Three rows of figures on a pipette are read through a cover plate, which closes the front of a moulded head. Heights count from the handle's foot, x forward from the main axis; mm.

- Opening in the head: 12.2 wide, heights 43.4 to 79.6, lower corners radius 5.1, upper 0.9.
- The plate lies flush with the body: radius 9.5 about x 11.5, curving back about 1 mm toward the lower end. The seat is 1.2 deep. Its floor is cut through 9.4 wide, heights 59.25 to 79.5, for the pane and the upper catch.
- Figures: heights 60.2 to 75.7.
- A clear polycarbonate pane, 6.8 × 18.3 and centred at height 68.7, joins it from behind, flush outside. Behind the plate it widens to a flange 9 wide and 1 thick.
- To catch on: above the opening, a wall whose back is at x 18.8; below it, a sill with its top at 43.5 and its back at x 14.15, in a slot 3.4 wide.
- Fitted once, by hand, without tools. Steam at 121 °C, ethanol wiping.
- Quantity: 50,000 a year.

The pane is polycarbonate, so the plate is too: the same resin lets the two be welded, and it stands the heat. The plate is injection moulded, 12 × 36 mm and 1.2 mm thick, following the body's curve.

Its opening is 7 × 18.5 mm, which gives the pane 0.1 mm all round and shows all three rows.

Two hooks, each 3 mm wide, hold it. The short upper toe goes in first, behind the wall at x 18.8. The plate then tilts home, and the lower hook springs over the sill. That arm is about 5 mm long and 0.6 mm thick at its root. Its catch is only 0.45 mm deep, but the tilt brings the nose in lower. The nose lies 7.3 mm behind and 36.45 mm below the plate's top front edge, so at the slot's mouth, 2.2 mm behind that edge, it hangs √(36.45² + 7.3² − 2.2²) = 37.1 mm below it. With the plate pushed up to 79.6 that is height 42.5, and the arm must bend 1.0 mm to clear 43.5. An arm as thick as the plate strains 1.5 × 1.2 × 1.0 / 5² = 7.2%, past polycarbonate's yield at about 6%, and stays bent or cracks. At 0.6 mm the strain is 3.6%, acceptable for one fitting; a fingertip lifts the nose over the opening's edge. The catching face stands 0.15 mm behind the sill.

The hooks point up and down, away from each other, so that the mould's parting can step round them without a slide. A straight edge on the plate stands about 0.15 mm past the lower arm's underside and 0.06 mm past the upper arm's top, and traps the steel between plate and catch. Both edges are therefore notched flush with the arms, 3 mm wide, which widens the gap to the head there by as much.

The model, in FreeCAD:

```python
"""Window plate."""

from math import acos, cos, radians, sin, tan
import FreeCAD as App
import Part
from FreeCAD import Vector

DRAFT = 0.6
SLOPE = tan(radians(DRAFT))
BACK_R, LOW_FRONT, HIGH_FRONT = 11, (5.6, 10.2), (11.5, 9.5)
STEP = [(33.5, 0), (36, 0.07), (39, 0.35), (42, 0.68), (45, 0.93), (48, 1)]  # height, share of the step
GRIP_TOP = 109
SEAM_X = 15.5
PLATE_W = 12
PLATE_LOW = 43.5
PLATE_TOP = 79.5
PLATE_T = 1.2
WINDOW_W = 7
WINDOW_L = 18.5
WINDOW_H = 68.7
PLATE_HOOKS, HOOK_W = [(PLATE_TOP - 0.05, 1, 18.5, 1.9, 1.2), (PLATE_LOW + 0.1, -1, 14, 5.4, 0.6)], 3  # toe and sprung hook: height, side, catching face, arm, thickness


def oval(back_r, x, front_r, back_x=0):
    """A circle at back_x and one at x, with their tangents."""
    a = acos((back_r - front_r) / (x - back_x))
    back = Vector(back_x + back_r * cos(a), back_r * sin(a), 0)
    front = Vector(x + front_r * cos(a), front_r * sin(a), 0)
    back_low, front_low = Vector(back.x, -back.y, 0), Vector(front.x, -front.y, 0)
    return Part.Wire([
        Part.Arc(back, Vector(back_x - back_r, 0, 0), back_low).toShape(),
        Part.LineSegment(back_low, front_low).toShape(),
        Part.Arc(front_low, Vector(x + front_r, 0, 0), front).toShape(),
        Part.LineSegment(front, back).toShape(),
    ])


def grip_section(h, share, wall=0):
    x, r = (low + share * (high - low) for low, high in zip(LOW_FRONT, HIGH_FRONT))
    return oval(BACK_R - wall, x, r - wall).translated(Vector(0, 0, h))


def grip(wall=0, top=GRIP_TOP):
    """The flowing body that handle, head and window plate share."""
    sections = [grip_section(h, share, wall) for h, share in STEP]
    body = Part.makeLoft(sections, True, False, False, 8)
    lower = Part.Face(sections[0]).extrude(Vector(0, 0, -STEP[0][0]))
    upper = Part.Face(sections[-1]).extrude(Vector(0, 0, top - STEP[-1][0]))
    return body.multiFuse([lower, upper])


def plate_skin(gap=0, outside=0):
    """The window plate's outline, as deep as the plate is thick."""
    width, low, high = PLATE_W + 2 * gap, PLATE_LOW - gap, PLATE_TOP + gap
    skin = Part.makeBox(8, width, high - low, Vector(SEAM_X, -width / 2, low))
    for h, radius in ((low, 5 + gap), (high, 0.8 + gap)):
        corners = [e for e in skin.Edges if e.BoundBox.XLength > 1 and abs(e.CenterOfMass.z - h) < 0.01]
        skin = skin.makeFillet(radius, corners)
    return skin.cut(grip(PLATE_T)).common(grip(-outside))


def front_slot(width, low, high):
    """A rectangle through the front of the grip."""
    return Part.makeBox(8, width, high - low, Vector(SEAM_X + 0.5, -width / 2, low))


plate = plate_skin().cut(front_slot(WINDOW_W, WINDOW_H - WINDOW_L / 2, WINDOW_H + WINDOW_L / 2))
hooks = []
for h, side, x, arm, thickness in PLATE_HOOKS:
    # A notch in the plate's edge, flush with the arm, lets the steel before the catch out to the front
    notch = [Vector(x + u, -HOOK_W / 2, h + side * v) for u, v in ((0, 0), (8, -SLOPE * 8), (8, 1), (0, 1))]
    plate = plate.cut(Part.Face(Part.makePolygon(notch + notch[:1])).extrude(Vector(0, HOOK_W, 0)))
    points = [Vector(x + u, -HOOK_W / 2, h + side * v) for u, v in ((arm, -thickness - 0.05), (arm, -SLOPE * arm), (0, 0), (0, 0.55), (-0.3, 0.55), (-1.1, -0.1), (-1.1, 0.15 - thickness))]
    profile = Part.Face(Part.makePolygon(points + points[:1]))
    hooks.append(profile.extrude(Vector(0, HOOK_W, 0)))

result = plate.multiFuse(hooks).removeSplitter()
Part.show(result)
```
